A control box on a moving test head needs a frame round its front. It should protect the push buttons from knocks and cover the panel's cut edge. The panel is 186 x 204 mm with 12 mm corner radii, 1.9 mm thick. From its centre, four M4 screws at x ±81.5 and y ±90.5 go through frame and panel into spacers behind, so the frame also clamps the panel. Button caps stand 4 mm proud of the panel. All controls lie within 71 mm of the centre sideways and 75 mm up or down, and fingers need free access to them. Cold water may drip on it, and users wipe it down. Twenty a year.

The frame has to stand higher than the 4 mm buttons, so it is 6 mm thick. Acetal sheet in black takes up hardly any water, wipes clean and needs no paint. Laser cutting gives outline, window and holes in one go, and at 20 a year a mould would never pay.

The outside repeats the panel, 186 x 204 mm with 12 mm corners, so its edge is covered from the front. A border 11 mm wide leaves a window of 164 x 182 mm, which keeps at least 11 mm beside the outermost control.

The screws are the awkward point: they lie almost exactly where the window's square corners would be. I round the window's corners with 16 mm, so material fills them. Each 4.5 mm hole then has 3.7 mm of frame on the window's side and about 9 mm on the outside, enough under a low M4 head.

The part in CadQuery (millimetres):

```python
"""Box bezel."""

import cadquery as cq

CLEARANCE = {3: 3.4, 4: 4.5, 5: 5.5, 6: 6.6, 8: 9}
BOX_W, BOX_H, BOX_R, BEZEL_T, BEZEL_W = 186, 204, 12, 6, 11
SPACER_AT = (81.5, 90.5)

window = (
    cq.Workplane("XY")
    .rect(BOX_W - 2 * BEZEL_W, BOX_H - 2 * BEZEL_W)
    .extrude(BEZEL_T)
    .edges("|Z")
    .fillet(16)
)

bezel = (
    cq.Workplane("XY")
    .rect(BOX_W, BOX_H)
    .extrude(BEZEL_T)
    .edges("|Z")
    .fillet(BOX_R)
    .cut(window)
)

spacer_holes = (
    cq.Workplane("XY")
    .rarray(2 * SPACER_AT[0], 2 * SPACER_AT[1], 2, 2)
    .circle(CLEARANCE[4] / 2)
    .extrude(BEZEL_T)
)

result = bezel.cut(spacer_holes)
```
